This is the guide in which a breaker's magnetic plunger slides, and the insulation between that plunger and the live coil round it. Measured down from the inner face of the yoke's upper leg, a fixed steel core has a 7 mm flange down to 1 mm, then a 5.6 mm diameter down to 4 mm, which has to hold by itself, and last an end that tapers to 5.1 mm across at 5.5 mm. The plunger is 5.1 mm across, rests with its foot at 20.6 mm and rises 3 mm. The coil's bore is 7.5 mm. The yoke's lower leg, from 15.4 to 16.9 mm, has a 7.3 mm hole, and a boss of the housing stands at 22.4 mm. The less room between plunger and yoke, the stronger the pull. Coil and arc make the place hot. A year's need is 1.2 million.

A thin, smooth, insulating cup is wanted, so I mould it in flame-retardant PBT-GF30 over a single core pin and gate it in the middle of the closed end, which fills the wall evenly.

The outside is 7.2 mm at the mouth and 6.8 mm at the closed end, so it passes the coil and the yoke's hole. The wall is about 0.8 mm at both ends. Anything thicker would widen the magnetic gap at the lower leg.

The first 3 mm of the bore are 5.54 mm across and grip the 5.6 mm core. Below that the bore narrows to 5.18 mm at the floor. This taper frees the core pin, and it still leaves the plunger 0.08 mm at its tightest place. The floor lies at 20.6 mm, where the plunger rests, and is 1.6 mm thick. That ends the tube at 22.2 mm, 0.2 mm short of the boss, which backs it.

CAD program (CadQuery, mm):

```python
"""Coil tube. A piece of revolution about Z, from its (radius, height) corners."""

import cadquery as cq

TUBE_D = 7.2
TUBE_BORE = 5.5
TUBE_L = 21.2
FLANGE = 1
CORE_L = 4.5
PLUNGER_L = 12.1
AIR_GAP = 3
PLUNGER_FACE = -FLANGE - CORE_L - AIR_GAP
TUBE_END = -FLANGE - TUBE_L
PLUNGER_END = PLUNGER_FACE - PLUNGER_L
TUBE = [(0, TUBE_END), (TUBE_D / 2 - 0.2, TUBE_END), (TUBE_D / 2, -FLANGE), (TUBE_BORE / 2 + 0.02, -FLANGE), (TUBE_BORE / 2 + 0.02, -FLANGE - 3),
        (TUBE_BORE / 2 - 0.16, PLUNGER_END), (0, PLUNGER_END)]

result = cq.Workplane("XZ").polyline(TUBE).close().revolve(360, (0, 0), (0, 1))
```
